- Covers a robot's counterbalance cylinder against knocks and dirt, and swings with it from −5 to +25°.
- Datum: the pivot axis; x along the rod, y to the left, z up.
- Front plate, x 410 to 418: 299.8 mm wide, top at z 157.9, corners cut from (y 150, z 33) to (25, 158) and from (−150, 91) to (−83, 158). M5 threads in both side edges at z −92 and 10.
- An M5 thread in the cylinder's foot, at x 64, y 0, z 158.
- A 2 mm closing plate at x −191, and a 2 mm stiffening band round the outside of the top and both walls, x 54 to 76. Both are welded to the hood.
- Two gas bottles, 108 mm across, lie at x 84 to 360 and reach y ±149. A pressure gauge at x 386, z 0 faces right and must be read.
- A fixed pivot boss, 96 mm across, comes in from the right; its bracket starts at y −158. Another lug rises from below, over a shelf at z −206.
- A relief disc blows downward.
- The hood must lift off upward. 1,000 a year.

Everything fixed comes from below or from the right, and the hood leaves upward, so it has no bottom. That also lets the relief disc blow free.

It is one 2 mm DC01 blank, laser-cut and folded four times to follow the front plate, with the closing plate and the band welded to it before powder coating. At this volume a drawn cover wouldn't repay its tool.

It is 304 mm wide, so the inside is at ±150 and clears the bottles by 1 mm; the bracket is 6 mm outside, and 4 mm from the band. The hem lies at z −112. With the cylinder at +25° the rear corner drops to about −185, still above the shelf.

The right wall has a slot 104 mm wide, open at the hem and round at the top. The hood drops over the 96 mm boss through it, and keeps 4 mm round it at every angle. A window ahead of the slot shows the gauge; there is another behind. The front window is 40 mm long and 178 mm high, and starts at x 362, 2 mm past the right gas bottle. If it started at x 78, next to the band, it would leave that bottle bare to knocks over its whole length of 276 mm.

The hood runs 617 mm, to 4 mm past the front plate. Five screws hold it.

The part in build123d (millimetres):

```python
"""Hood."""

from math import acos, sin, tan
from typing import NamedTuple
from build123d import *

STOCK = 4  # on the machined faces of castings
LEAD = 0.8  # lead-in chamfer
PITCH = {3: 0.5, 4: 0.7, 5: 0.8, 6: 1, 8: 1.25, 10: 1.5, 12: 1.75, 16: 2, 20: 2.5, 24: 3}
FINE = {10: 1, 12: 1.5, 16: 1.5, 20: 1.5}  # ports to ISO 9974, plugs to DIN 908, and bulkhead fittings
DRILL_POINT, LARGE_DRILL_POINT = 0.18, 0.3  # heights of a 140 and a 118 degree point, in diameters
O, X, Y, Z = Vector(0, 0, 0), Vector(1, 0, 0), Vector(0, 1, 0), Vector(0, 0, 1)


def frame(at, up):
    """The plane at a point that faces up; its x is X, or Y where it faces along X."""
    return Plane(at, x_dir=Y if abs(up.X) > 0.9 else (X - up * up.X), z_dir=up)


def grid(at, up, us, vs):
    return [frame(at, up).from_local_coords((u, v)) for u in us for v in vs]


def outline(corners):
    """A sketch through corners (u, v) or (u, v, radius)."""
    points, turns = [Vector(*c[:2]) for c in corners], []
    for k, (p, corner) in enumerate(zip(points, corners)):
        a, b = (points[k - 1] - p).normalized(), (points[(k + 1) % len(points)] - p).normalized()
        if len(corner) < 3:
            turns.append([p])
            continue
        half, r = acos(a.dot(b)) / 2, corner[2]
        turns.append([p + a * (r / tan(half)), p + (a + b).normalized() * (r / sin(half) - r), p + b * (r / tan(half))])
    edges = []
    for turn, following in zip(turns, turns[1:] + turns[:1]):
        if len(turn) == 3:
            edges.append(Edge.make_three_point_arc(*turn))
        if (turn[-1] - following[0]).length > 1e-6:
            edges.append(Edge.make_line(turn[-1], following[0]))
    return Face(Wire(edges))


def oblong(u0, u1, v0, v1, r):
    return [(u0, v0, r), (u1, v0, r), (u1, v1, r), (u0, v1, r)]


def inset(corners, by):
    """The corners of the same outline, so much smaller all round."""
    points = [Vector(*c[:2]) for c in corners]
    way = 1 if sum(a.cross(b).Z for a, b in zip(points, points[1:] + points[:1])) > 0 else -1
    moved = []
    for k, (p, corner) in enumerate(zip(points, corners)):
        a, b = (p - points[k - 1]).normalized(), (points[(k + 1) % len(points)] - p).normalized()
        q = p + Z.cross(a + b) * (way * by / (1 + a.dot(b)))
        convex = 1 if way * a.cross(b).Z > 0 else -1
        moved.append((q.X, q.Y, *(max(r - convex * by, 1) for r in corner[2:])))
    return moved


def side(y):
    """The sketch plane at y, with u along X and v along Z; it faces the robot's right."""
    return Plane.XZ.offset(-y)


def prism(plane, corners, height, mode=Mode.ADD):
    extrude(plane * outline(corners), height, dir=plane.z_dir, mode=mode)


def round_solid(profile, at=O, up=Z):
    return frame(at, up).location * Solid.revolve(Plane.XZ * outline(profile), 360, Axis.Z)


def turned(profile, at=O, up=Z, mode=Mode.ADD):
    """Revolves a profile of (radius, height) about up."""
    add(round_solid(profile, at, up), mode=mode)


def tube(r0, r1, z0, z1):
    return [(r0, z0), (r1, z0), (r1, z1), (r0, z1)]


class Seat(NamedTuple):
    """A milled round face or bore: its floor is at `at`, and it rises by depth. core: the hole that is there before."""
    at: tuple
    up: Vector
    d: float
    depth: float
    core: float = 0
    lead: float = 0

    def solids(self):
        r = self.d / 2
        mouth = [(r, self.depth - self.lead)] if self.lead else []
        return [round_solid([(0, 0), (r, 0), *mouth, (r + self.lead, self.depth), (0, self.depth)], self.at, self.up)]


class Holes(NamedTuple):
    """Drilled holes from the points down. thread: (diameter, length), coarse or fine; sink: (diameter, height) of a counterbore above them; sharp: a 118 degree point."""
    points: list
    up: Vector
    d: float
    depth: float
    thread: tuple = ()
    sink: tuple = ()
    reamed: bool = False
    sharp: bool = False
    fine: bool = False

    @property
    def pitch(self):
        return (FINE if self.fine else PITCH)[self.thread[0]]

    def solids(self):
        r = self.d / 2
        steps = [(0, -self.depth - (LARGE_DRILL_POINT if self.sharp or self.d >= 30 else DRILL_POINT) * self.d), (r, -self.depth)]
        if self.thread:
            steps += [(r, -self.thread[1]), (self.thread[0] / 2, -self.thread[1])]
        mouth = steps[-1][0]
        steps += [(mouth, 0), (self.sink[0] / 2, 0), (self.sink[0] / 2, self.sink[1])] if self.sink else [(mouth, 1)]
        hole = round_solid([*steps, (0, steps[-1][1])])
        return [place * hole for place in self.places()]

    def places(self, lift=0):
        return [frame(Vector(p) + self.up * lift, self.up).location for p in self.points]


def tapped(points, up, m, length, sink=()):
    return Holes(points, up, m - PITCH[m], length + 3 * PITCH[m], (m, length), sink)


EYE_WIDTH = 44
BARREL_D = 80
FOOT_FACE = 80
HEAD_FRONT = 410
BARREL_SEAT = 4
TIE_BOLT = 37
HOOD_BACK, HOOD_HALF, HOOD_TOP, HOOD_HEM, HOOD_T, HOOD_BEND = -195, 152, 160, -112, 2, 3
HOOD_BEVEL = {1: 126, -1: 68}  # on the left, and on the right
FRONT_PLATE_T, HOOD_LIP = 8, 4
HOOD_FRONT = HEAD_FRONT + FRONT_PLATE_T
HOOD_WINDOWS, HOOD_SLOT = [oblong(362, 402, -96, 82, 6), oblong(-176, -72, -96, 82, 6)], [(-52, -130), (52, -130), (52, 52, 50), (-52, 52, 50)]
HOOD_SCREW_ZS = (-92, 10)
FOOT_CUTS = {
    "right face": Seat((0, -EYE_WIDTH / 2, 0), -Y, 100, STOCK + 1),
    "bush seat": Seat((0, EYE_WIDTH / 2 + STOCK, 0), -Y, 48, EYE_WIDTH + STOCK, 0, LEAD),
    "left face": Seat((0, EYE_WIDTH / 2, 0), Y, 100, STOCK + 1),
    "barrel face": Seat((FOOT_FACE, 0, 0), X, 150, STOCK + 1),
    "barrel seat": Seat((FOOT_FACE - BARREL_SEAT, 0, 0), X, BARREL_D, BARREL_SEAT, 0, LEAD),
    "tie bolts": tapped(grid(X * FOOT_FACE, X, (-TIE_BOLT, TIE_BOLT), (-TIE_BOLT, TIE_BOLT)), X, 12, 28),
    "breather": Holes([(FOOT_FACE - BARREL_SEAT, 28, 0)], X, 3, 22),
    "grease way": Holes([(0, 0, -43)], -Z, 5, 21, (6, 8)),
    "hood screw": tapped([(64, 0, HOOD_TOP - HOOD_T)], Z, 5, 12, (40, STOCK + 1)),
}


def hood_section(hem, *bend):
    left, right = ([(s * HOOD_HALF, HOOD_TOP - bevel, *bend), (s * (HOOD_HALF - bevel), HOOD_TOP, *bend)] for s, bevel in HOOD_BEVEL.items())
    return [(-HOOD_HALF, hem), (HOOD_HALF, hem), *left, *right[::-1]]


with BuildPart() as part:
    prism(Plane.YZ.offset(HOOD_BACK), hood_section(HOOD_HEM, HOOD_BEND + HOOD_T), HOOD_FRONT + HOOD_LIP - HOOD_BACK)
    prism(Plane.YZ.offset(HOOD_BACK), inset(hood_section(HOOD_HEM - 10, HOOD_BEND + HOOD_T), HOOD_T), HOOD_FRONT + HOOD_LIP - HOOD_BACK, Mode.SUBTRACT)
    for opening in (*HOOD_WINDOWS, HOOD_SLOT):
        prism(side(10 - HOOD_HALF), opening, 20, Mode.SUBTRACT)
    for z in HOOD_SCREW_ZS:
        turned(tube(0, 3, -200, 200), (HOOD_FRONT - FRONT_PLATE_T / 2, 0, z), Y, Mode.SUBTRACT)
    turned(tube(0, 3, -5, 5), FOOT_CUTS["hood screw"].points[0], Z, Mode.SUBTRACT)

result = part.part
```
